To fit an arm to the drone, the user pushes its spigot into a socket and then tightens this part by hand, possibly with gloves on. It has to stay with the arm when undone.

Distances run outward from the socket's shoulder, along the arm:
- male thread M46 × 1.5 from 3 to 13 mm, where the socket ends;
- the arm's flange, 43.5 mm across, from 13 to 16;
- beyond it the arm's 40 mm tube, with screw heads standing up from 30.6 on.

Next to the shoulder lies an O-ring of 2 mm cord on a 43.6 mm neck; it should be squeezed by a fifth, so that vibration can't loosen the joint.

The spigot carries the bending, but if the flange had to take it alone, 11.9 N m would pull here with about 550 N. Expect rain and grit, and many hundreds of fittings. 400 a year.

This is a union nut: a lip behind the arm's flange and a thread on the socket. It is turned from 6061 tube and anodised against wear and weather.

It is 18.5 mm long. With the 3 mm lip against the flange, its mouth stops 0.5 mm short of the socket's shoulder, so the flange is always what gets clamped. The lip's bore of 40.6 mm slides on the tube. The thread overlaps by 8.5 mm, nearly six turns. Undone, the collar is free after 10 mm and still clears the screw heads, which keep it on the arm.

The mouth is bored to 46.8 mm, which leaves 1.6 mm for the O-ring's 2 mm cord, the fifth that is asked for.

For grip, 18 scallops are milled round the 53 mm outside, 1.6 mm deep, between two plain bands. At their deepest 1.5 mm of wall is left. Tumbling takes the sharp edges off for bare hands.

The model, in CadQuery:

```python
"""Arm collar. z = 0 is its mouth, 0.5 outward of the socket's shoulder when tight; z runs outward along the arm."""

import cadquery as cq

THREAD_D = 46
COLLAR_D, COLLAR_L, COLLAR_LIP, COLLAR_BORE, COLLAR_RELIEF_D, COLLAR_THREAD = 53, 18.5, 3, 40.6, 46.8, (2.5, 11)
FLUTES, FLUTE_D, FLUTE_DEPTH, FLUTE_AT, FLUTE_L = 18, 12, 1.6, 5, 10  # scallops between two plain bands
EDGE_BREAK = 0.5
COLLAR_OUTSIDE = [(COLLAR_D / 2 - 1.5, COLLAR_L), (COLLAR_D / 2, COLLAR_L - 1.5), (COLLAR_D / 2, EDGE_BREAK), (COLLAR_D / 2 - EDGE_BREAK, 0)]
COLLAR_INSIDE = [(COLLAR_BORE / 2, COLLAR_L), (COLLAR_BORE / 2, COLLAR_L - COLLAR_LIP), (COLLAR_RELIEF_D / 2, COLLAR_L - COLLAR_LIP), (COLLAR_RELIEF_D / 2, COLLAR_THREAD[1]),
                 (THREAD_D / 2, COLLAR_THREAD[1]), (THREAD_D / 2, COLLAR_THREAD[0]), (COLLAR_RELIEF_D / 2, COLLAR_THREAD[0]),
                 (COLLAR_RELIEF_D / 2, 0.7), (COLLAR_RELIEF_D / 2 + 0.4, 0)]
FLUTE_R = COLLAR_D / 2 + FLUTE_D / 2 - FLUTE_DEPTH

flutes = (
    cq.Workplane("XY", origin=(0, 0, FLUTE_AT))
    .polarArray(FLUTE_R, 0, 360, FLUTES)
    .cylinder(FLUTE_L, FLUTE_D / 2, centered=(True, True, False))
)
collar = (
    cq.Workplane("XZ")
    .polyline(COLLAR_INSIDE + COLLAR_OUTSIDE[::-1])
    .close()
    .revolve(360, (0, 0, 0), (0, 1, 0))
    .cut(flutes)
)

result = collar
```
